- A hirer's cable, up to 16 mm thick, has to rest beside the lower edge of a plate that hangs from a robot's forearm. It leaves to the rear and downward.
- The plate is steel, 6.35 thick. Its lower edge is 41 mm long and drops by 6 mm toward the rear.
- Datum: the front end of that edge.
- The cable lies on the plate's outer side, must not rub on a sharp edge, and may pull down with 20 N at the rear.
- The plate has a 16 mm hole, its centre 21 mm behind the datum and 24 mm above it. Nothing else is near.
- The piece stays on the plate for good.
- 400 a year, with wash-down.

I lay a narrow strip under the plate's edge and let it stand out as a ledge. It is 28 wide and flush with the plate's inner face, so 21.6 mm remain outside for a 16 mm cable.

The strip is laser-cut from 3.04 mm S235 and bent once. It follows the slant for 62 mm, about 20 mm past the plate's end. Then a 22 mm tail turns down by 24°. The cable runs over the bend's outside, which has a radius of 7.6 mm. But the tail points only 32° below level, so a cable that is pulled straight down bends by another 58° over the tail's end. Cut square, that end would be a sharp edge, so I round its upper edge to a radius of 2 mm before plating.

Nothing on the strip keeps the cable on the ledge when the forearm swings or tips. So it is tied down with a nylon cable tie, 4.8 wide and 200 long, which goes through the plate's 16 mm hole, over the cable and round the strip. With a 16 mm cable, that loop takes some 90 mm. The tie is fitted with the cable, and cut when the cable goes.

With 20 N at the tail's end, some 38 mm behind the plate, the strip sees 0.76 Nm / 43 mm³ = 18 MPa. It is welded along the plate's edge and zinc-plated with it.

The model, in CadQuery:

```python
"""Shelf foot. A narrow runner along the plate's slanted edge, with its tail bent down.

x runs forward, y outward and z up. The datum, the front end of the plate's lower edge, lies at x = 7, z = -294; the plate's outer face is at y = 160.
"""

import math
import cadquery as cq

DRESS_T, TRAY_T = 6.35, 3.04
SHELF_PLATE_Y = 160
SHELF_TOE, SHELF_HEEL = (7, -294), (-34, -300)  # front and rear end of the plate's slanted lower edge: x, z

run = math.degrees(math.atan2(SHELF_HEEL[1] - SHELF_TOE[1], SHELF_HEEL[0] - SHELF_TOE[0]))
tail = run + 24
setback = TRAY_T * math.tan(math.radians(24 / 2))  # the lower face is this much shorter on each side of the bend
foot_y = SHELF_PLATE_Y - DRESS_T
knee = (
    SHELF_TOE[0] + 62 * math.cos(math.radians(run)),
    foot_y + 28 / 2,
    SHELF_TOE[1] + 62 * math.sin(math.radians(run)),
)

foot = (
    cq.Workplane("XZ", origin=(0, foot_y, 0))
    .moveTo(*SHELF_TOE)
    .polarLine(62, run)
    .polarLine(22, tail)
    .polarLine(TRAY_T, tail + 90)
    .polarLine(22 - setback, tail + 180)
    .polarLine(62 - setback, run + 180)
    .close()
    .extrude(-28)
)

# the bend, with an inside radius of 1.5 t
foot = (
    foot.edges("|Y")
    .edges(cq.selectors.NearestToPointSelector((knee[0], knee[1], knee[2] - TRAY_T)))
    .fillet(1.5 * TRAY_T)
)
foot = foot.edges("|Y").edges(cq.selectors.NearestToPointSelector(knee)).fillet(2.5 * TRAY_T)

foot = foot.edges("|Y").edges("<X").fillet(2)  # the upper edge of the tail's end, over which the cable hangs

result = foot
```
